We need the insulating contact carrier for a male M12 A-coded plug to IEC 61076-2-101: a socket of 8.2 mm inside, with a coding key and four 1 mm pins, evenly spaced on a 5 mm circle with the key midway between two of them. The pins have a 1.6 mm collar, 0.5 mm long, and must withstand plugging.

It goes into a metal neck from behind. From the neck's end face, the bore is 9.4 mm down to 8.3 mm, tapers to 7.8 mm at 8.9 mm, and is free to 9.9 mm. A notch in the end face, 1.3 mm wide and 0.7 mm deep, sits 135° clockwise from the key, looking at the end face. Liquid epoxy rises from inside and must not get out past the part or into the socket. The rim may stand 1.5 mm out of the neck. 100,000 a year, in coolant.

Pins pushed into a finished moulding would leave four leak paths for the epoxy, so PA6 is injected round them. The floor is closed and 1.8 mm thick, and it buries the pins' collars at mid-depth.

The socket is 9 mm deep with 0.6° of draft. In a 9.4 mm bore that leaves a wall of only about 0.5 mm, which the metal neck backs up. The key runs 8 mm up from the floor along the mould's pull.

Under the rim a ring of 9.6 mm is 0.2 mm tight in the neck over a 1.2 mm land. It holds the insert and stops the resin, which bonds the narrower body below. The rim is 10.4 mm across and 1 mm thick, and rests on the neck's end. A 1.2 mm wide lug beneath it drops into the notch and sets the key's angle. The inner end stops 0.1 mm short of the free depth.

The part in FreeCAD (millimetres):

```python
"""Plug insert. The M12 A-coded cup with its key and a closed floor. A ring under the rim grips the shell and stops the resin that bonds the rest.
z runs from the insert's inner end, 0, out to the rim; the neck's end face is at z = 9.8.
LENGTH, SEAT_CONE_FROM, SEAT_CONE_TO, SOCKET_FLOOR, INSERT_AT and PIN_AT are counted from the product's far end instead, where the neck's end face is at 57."""

import FreeCAD as App
import Part
from FreeCAD import Vector
from math import cos, radians, sin, tan

LENGTH = 58
DRAFT = 0.6  # degrees on moulded walls
BARB_TIGHT, BARB_LAND, BARB_RAMP = 0.2, 1.2, 1  # the ribs or ring by which a moulded piece grips its seat
EDGE = 0.2
PARTING = 45
RIM_D, RIM_L = 10.4, 1
NECK_BORE = 7.8
INSERT_SEAT_D = 9.4
SEAT_CONE_FROM, SEAT_CONE_TO = 48.1, 48.7  # between these the neck widens from its bore to the insert's seat
LUG_W, LUG_L, LUG_PLAY = 1.2, 0.6, 0.1  # keys the insert to the shell
SOCKET_D, SOCKET_L, KEY_W, KEY_FROM = 8.2, 9, 1.4, 3.2
INSERT_FLOOR, INSERT_GAP = 1.8, 0.1
PIN_D, PIN_CIRCLE, PIN_L, PIN_TAIL, PIN_NOSE, COLLAR_D, COLLAR_L = 1, 5, 6.5, 4, 0.4, 1.6, 0.5
SOLDER_CUP_D, SOLDER_CUP_L, COLLAR_AT = 0.6, 1.2, PIN_TAIL - (INSERT_FLOOR + COLLAR_L) / 2
SOCKET_FLOOR = LENGTH - SOCKET_L
INSERT_AT, PIN_AT = SOCKET_FLOOR - INSERT_FLOOR, SOCKET_FLOOR - PIN_TAIL
PIN_PLACES = [Vector(PIN_CIRCLE / 2 * cos(radians(a)), PIN_CIRCLE / 2 * sin(radians(a)), 0)
              for a in (45, 135, 225, 315)]  # pins 1 to 4, the key between 1 and 2


def slope(length, angle):
    return length * tan(radians(angle))


def half(points):
    """The corners of a half section, from (diameter, z)."""
    return [Vector(d / 2, 0, z) for d, z in points]


def make_pin():
    """Solder cup, a collar that lies buried in the insert's floor, and round-nosed contact."""
    length = PIN_TAIL + PIN_L
    pin = Part.makeCylinder(PIN_D / 2, length)
    pin = pin.makeFillet(PIN_NOSE, [e for e in pin.Edges if e.CenterOfMass.z > length - 0.01])
    pin = pin.fuse(Part.makeCylinder(COLLAR_D / 2, COLLAR_L, Vector(0, 0, COLLAR_AT))).removeSplitter()
    return pin.cut(Part.makeCylinder(SOLDER_CUP_D / 2, SOLDER_CUP_L))


def key_section(z, inset):
    """The key's outline at height z, drawn in by inset on all sides."""
    r, y = KEY_W / 2 - inset, KEY_FROM + KEY_W / 2
    end = (INSERT_SEAT_D - EDGE) / 2 - EDGE - inset
    a, b, c, d = Vector(-r, y, z), Vector(r, y, z), Vector(r, end, z), Vector(-r, end, z)
    return Part.Wire([Part.Arc(a, Vector(0, y - r, z), b).toShape(),
                      Part.LineSegment(b, c).toShape(),
                      Part.LineSegment(c, d).toShape(),
                      Part.LineSegment(d, a).toShape()])


ring, top, spigot = INSERT_SEAT_D + BARB_TIGHT, LENGTH - INSERT_AT, NECK_BORE - 2 * INSERT_GAP
under, heel, toe = top - RIM_L, SEAT_CONE_TO - INSERT_AT, SEAT_CONE_FROM - INSERT_AT
tip = under - BARB_LAND - BARB_RAMP

points = half([(0, 0), (spigot - 2 * slope(toe, DRAFT), 0), (spigot, toe),
               (INSERT_SEAT_D - 2 * slope(tip - heel, DRAFT), heel), (INSERT_SEAT_D, tip), (ring, under - BARB_LAND), (ring, under),
               (RIM_D, under), (RIM_D - 2 * slope(RIM_L, DRAFT), top - EDGE), (RIM_D - 2 * EDGE, top),
               (SOCKET_D + 2 * slope(SOCKET_L, DRAFT), top), (SOCKET_D, INSERT_FLOOR), (0, INSERT_FLOOR)])
plug = Part.Face(Part.makePolygon(points + points[:1])).revolve(Vector(0, 0, 0), Vector(0, 0, 1), 360)

key_l = SOCKET_L - RIM_L
key = Part.makeLoft([key_section(INSERT_FLOOR, 0), key_section(INSERT_FLOOR + key_l, slope(key_l, DRAFT))], True, True)
plug = plug.fuse(key).removeSplitter()

lug_d = RIM_D - ring - LUG_PLAY
lug = Part.makeBox(lug_d, LUG_W, LUG_L, Vector((ring - lug_d) / 2, -LUG_W / 2, under - LUG_L))
lug.rotate(Vector(0, 0, 0), Vector(0, 0, 1), -PARTING)
plug = plug.fuse(lug).removeSplitter()

pin = make_pin()
for place in PIN_PLACES:
    plug = plug.cut(pin.translated(place + Vector(0, 0, PIN_AT - INSERT_AT)))

result = plug
Part.show(result)
```
